At the lower edge of a service opening in a robot's round plastic base, two of these pieces give the removable hatch something to be screwed to; 240 are needed a year. Measured from the screw's axis on the outer skin, the opening's edge lies 12 mm below; the skin there has a radius of 232 mm and leans inward by 2.5° as it rises, and both base wall and hatch are 3.2 mm thick and must end flush. The hatch has a 4.5 mm hole, comes off at every battery change, and may be pushed inward with 60 N close to one screw.

The piece must reach from behind the base wall to behind the hatch, and survive repeated screwing. PA12 printed in powder gives the curved seat without a tool.

It is a 24 × 42 mm pad with 22 mm of its length bonded behind the wall. A 60 N push at the screw acts 23 mm from the middle of the bond: 60 × 23/(24 × 22²/6) + 60/(24 × 22) = 0.8 MPa, low for a structural adhesive.

The pad's face lies 0.1 mm below the wall's inner surface to leave room for glue. A 12 mm boss round the screw stands up by that 0.1 mm, so the hatch rests at the same depth as the wall and ends flush.

Threads cut in nylon would wear, so the boss takes an M4 heat-set insert in a 5 mm hole, 7.5 mm deep. The pad's 9 mm thickness leaves 1.5 mm under the hole.

CAD program (build123d, mm):

```python
"""Lower lug."""

import functools
import math
from build123d import *

HIGH = (Align.CENTER, Align.CENTER, Align.MAX)
GLUE = 0.1  # bond line
BELL_LINE = [(235.5, 35), (227.5, 215), (158.2, 353), (156, 385)]  # radius and height of its corners
BELL_BLENDS = [290, -30]  # belly, and the hollow under the column
BELL_WALL = 3.2
HATCH_SCREW_Z = (122, 278)
LUG = (24, 42, 9)
LUG_BOSS = 12
INSERT_HOLE = {3: 4, 4: 5}
INSERT_DEPTH = 7.5


def sin(degrees):
    return math.sin(math.radians(degrees))


def cos(degrees):
    return math.cos(math.radians(degrees))


def tan(degrees):
    return math.tan(math.radians(degrees))


def radial(bearing, r, z, rise=0):
    """A plane at radius r and height z that looks outward, and upward by rise; its x axis is level."""
    out = Vector(sin(bearing), -cos(bearing), 0)
    return Plane(out * r + Vector(0, 0, z), (cos(bearing), sin(bearing), 0), out * cos(rise) + Vector(0, 0, sin(rise)))


def inset(line, depth):
    """The corners of a rising profile (radius, height), moved inward by depth."""
    ways = [(Vector(b) - Vector(a)).normalized() for a, b in zip(line, line[1:])]
    normals = [Vector(-w.Y, w.X) for w in ways]
    pairs = zip([normals[0], *normals], [*normals, normals[-1]])
    return [tuple(Vector(p) + (a + b) * (depth / (1 + a.dot(b))))[:2] for p, (a, b) in zip(line, pairs)]


def turned(profile, blends=None):
    """A solid of revolution about z, from a closed profile (radius, height); blends: {corner's index: radius}."""
    with BuildPart() as solid:
        with BuildSketch(Plane.XZ) as section:
            with BuildLine():
                Polyline(*profile, close=True)
            make_face()
            for index, radius in (blends or {}).items():
                fillet(section.vertices().sort_by_distance(profile[index])[0], radius)
        revolve(axis=Axis.Z)
    return solid.part


def bell_cone(z, depth=0.0):
    """Radius and lean of the bell's straight stretch at height z."""
    (r0, z0), (r1, z1) = BELL_LINE[:2] if z < BELL_LINE[1][1] else BELL_LINE[1:3]
    lean = math.degrees(math.atan2(r0 - r1, z1 - z0))
    return r0 - (z - z0) * tan(lean) - depth / cos(lean), lean


def on_bell(bearing, z, depth=0.0):
    """The plane that touches the bell's skin there, or lies depth under it."""
    r, lean = bell_cone(z)
    return radial(bearing, r, z, lean).offset(-depth)


@functools.cache
def bell_body(depth=0.0):
    line = inset(BELL_LINE, depth)
    return turned([(0, line[0][1]), *line, (0, line[-1][1])], {k + 2: abs(blend - depth) for k, blend in enumerate(BELL_BLENDS)})


z = HATCH_SCREW_Z[0]
way = -1

home, (width, length, thick) = on_bell(0, z).location.inverse(), LUG
with BuildPart() as boss:
    Cylinder(LUG_BOSS / 2, BELL_WALL + thick, align=HIGH)
    add(home * bell_body(BELL_WALL), mode=Mode.INTERSECT)
with BuildPart() as lug:
    with BuildSketch():
        with Locations((0, way * (length / 2 - 8))):
            RectangleRounded(width, length, 4)
    extrude(amount=-BELL_WALL - thick)
    add(home * bell_body(BELL_WALL + GLUE), mode=Mode.INTERSECT)
    add(boss.part)
    Cylinder(INSERT_HOLE[4] / 2, BELL_WALL + INSERT_DEPTH, align=HIGH, mode=Mode.SUBTRACT)

result = lug.part
```
